Two upright 12 mm steel plates carry the track drives of a small electric carrier, with their inner faces 980 mm apart, and we need a member to join them at a point 70 mm behind and 170 mm above the sprocket axis. The plates' rear edges lie 100 mm behind that axis. A 40 mm square strut also meets the member's rear face, 365 mm left of the middle, and brings up to 1.8 kN fore and aft when someone leans on the control panel; the machine works in rain and mud, and we build 60 a year.

This is a beam between two plates, with one load close to its left end. The strut acts 125 mm from the left plate and 855 mm from the right one, so the bending moment is 1,800 x 125 x 855 / 980 = 196 Nm.

A 40 x 40 x 2 tube in S235 has a section modulus of about 3,470 mm³, which gives 57 MPa against a yield of 235. The tube's 40 mm face also matches the strut, so the two can be welded all round.

Both ends are sawn square at 980 mm and butt against the plates' inner faces. Centred 70 mm behind the axis, the tube ends 10 mm short of the plates' rear edges, which leaves room for a fillet weld. It needs no holes or end caps, as the plates close it. It is painted with the frame after welding.

The model, in FreeCAD:

```python
"""Drive tie. The origin is the middle of its left end; x runs along the tube to the right, and z is up."""

import FreeCAD as App
import Part
from FreeCAD import Vector

RAIL = (40, 40, 2)
PLATE_Y = 490

(w, h, wall), length = RAIL, 2 * PLATE_Y


def rounded_bar(width, height, radius):
    box = Part.makeBox(length, width, height, Vector(0, -width / 2, -height / 2))
    long_edges = [e for e in box.Edges if abs(e.Length - length) < 0.001]
    return box.makeFillet(radius, long_edges)


bar = rounded_bar(w, h, 2 * wall).cut(rounded_bar(w - 2 * wall, h - 2 * wall, wall))

result = bar
Part.show(result)
```
